At 600,000 a year, two to each window lock, this strip carries a locking pin 16.5 mm toward the middle of the lock, driven with up to 952 N by a post or by a wheel. From the middle, the post (4 mm long, 4.8 mm wide) stands at 24 mm, the pin's 4.2 mm stem at 34 mm and the wheel's axis at 64.5 mm, 6.5 mm behind the sash face, with four teeth 4.4 mm wide at 4.71 mm pitch, 2.41 mm thick at 3 mm radius and 4.35 mm in tip radius. The plate in front has its back 2.5 mm behind the sash face out to 32.5 mm from the middle and 2 mm behind it from 36.1 mm outward, the channel is 10 mm wide with an end wall at 86.8 mm, and an identical strip comes from the other side.

The slider is pierced, joggled and parted in a progressive die from 2 mm S355 strip, 9.6 mm wide, then zinc plated. One shape serves both ends of the lock. The post's window is simply empty on the side that a wheel drives.

It follows the plate with 0.1 mm of play, so it has a 0.5 mm joggle that starts at 53.5 mm. After the full stroke this stands at 37 mm, still clear of the plate's own step. The inner end starts at 19 mm, which leaves 5 mm between the two sliders when locked.

Five windows, 2.71 by 5.2 mm, mesh with the wheel over the whole stroke. With 952 N on the 4.4 mm that a tooth covers, their 2 mm rungs see about 355 MPa, right at yield, so this needs a test. The stem's hole is 4.3 mm, so the pin can be turned for adjustment.

The part in CadQuery (millimetres):

```python
"""Cam slider."""

from math import cos, pi, radians, sin, tan
import cadquery as cq

PLATE_T = 2
JOG = 0.5
JOG_ANGLE = 8
ARM_Y = 12
PLAY = 0.1
BAR_T = 2  # no thicker than a rung is wide, so that the ladders can be pierced
BAR_W, BAR_CORNER, BAR_BEND = 9.6, 1.3, 3
SLIDER_X = 19
TAIL_X = 86
SLIDER_JOG_X = 53.5
FRONT_Y = PLATE_T + PLAY + BAR_T / 2  # middle planes of the front and cam runs
CAM_Y = FRONT_Y + JOG
POST_X = 24
DOG_L = 4
DOG_WINDOW_L = DOG_L + PLAY
WHEEL_X = 64.5
MODULE = 1.5
PITCH = pi * MODULE
WINDOWS, WINDOW_L, WINDOW_W, WINDOW_R, DIE_ROLL = 5, PITCH - BAR_T, 5.2, 0.2, 0.3
PHASE = 1  # the first window stands past the wheel's axis, so that the stroke does not end on a change of tooth
FRONT_WINDOWS = [WHEEL_X - PHASE + k * PITCH for k in range(WINDOWS)]
CAM_X = 34
STEM_HOLE = 4.3
JOG_RUN = JOG / tan(radians(JOG_ANGLE))


def strip():
    """A flat strip that follows a centre line, with rounded corners."""
    angle = radians(JOG_ANGLE)
    half = BAR_T / 2
    setback = (BAR_BEND + half) * tan(angle / 2)  # from a corner of the centre line to the ends of its bend
    dx, dy = setback * cos(angle), setback * sin(angle)
    nx, ny = half * sin(angle), half * cos(angle)

    # ends of the two bends on the centre line
    x1, x4 = SLIDER_JOG_X - setback, SLIDER_JOG_X + JOG_RUN + setback
    x2, y2 = SLIDER_JOG_X + dx, CAM_Y - dy
    x3, y3 = SLIDER_JOG_X + JOG_RUN - dx, FRONT_Y + dy

    return (
        cq.Workplane("XY")
        .moveTo(SLIDER_X, CAM_Y + half)
        .lineTo(x1, CAM_Y + half)
        .tangentArcPoint((x2 + nx, y2 + ny), relative=False)
        .lineTo(x3 + nx, y3 + ny)
        .tangentArcPoint((x4, FRONT_Y + half), relative=False)
        .lineTo(TAIL_X, FRONT_Y + half)
        .lineTo(TAIL_X, FRONT_Y - half)
        .lineTo(x4, FRONT_Y - half)
        .tangentArcPoint((x3 - nx, y3 - ny), relative=False)
        .lineTo(x2 - nx, y2 - ny)
        .tangentArcPoint((x1, CAM_Y - half), relative=False)
        .lineTo(SLIDER_X, CAM_Y - half)
        .close()
        .extrude(BAR_W / 2, both=True)
        .edges("|Y")
        .fillet(BAR_CORNER)
    )


def punch(xs, length):
    """Rounded punches for windows, across the strip."""
    return (
        cq.Workplane("XZ")
        .pushPoints([(x, 0) for x in xs])
        .rect(length, WINDOW_W)
        .extrude(-ARM_Y)
        .edges("|Y")
        .fillet(WINDOW_R)
    )


def ladder(windows):
    """A strip with windows for a reversing wheel; it is pierced from the wheel's side, which rounds the rungs there."""
    face_y = FRONT_Y + BAR_T / 2
    rims = cq.selectors.BoxSelector(
        (windows[0] - WINDOW_L, face_y - 0.1, -WINDOW_W / 2 - 0.5),
        (windows[-1] + WINDOW_L, face_y + 0.1, WINDOW_W / 2 + 0.5),
        boundingbox=True,
    )
    return strip().cut(punch(windows, WINDOW_L)).edges(rims).fillet(DIE_ROLL)


stem_hole = cq.Workplane("XZ").center(CAM_X, 0).circle(STEM_HOLE / 2).extrude(-ARM_Y)

slider = ladder(FRONT_WINDOWS).cut(punch([POST_X], DOG_WINDOW_L)).cut(stem_hole)

result = slider
```
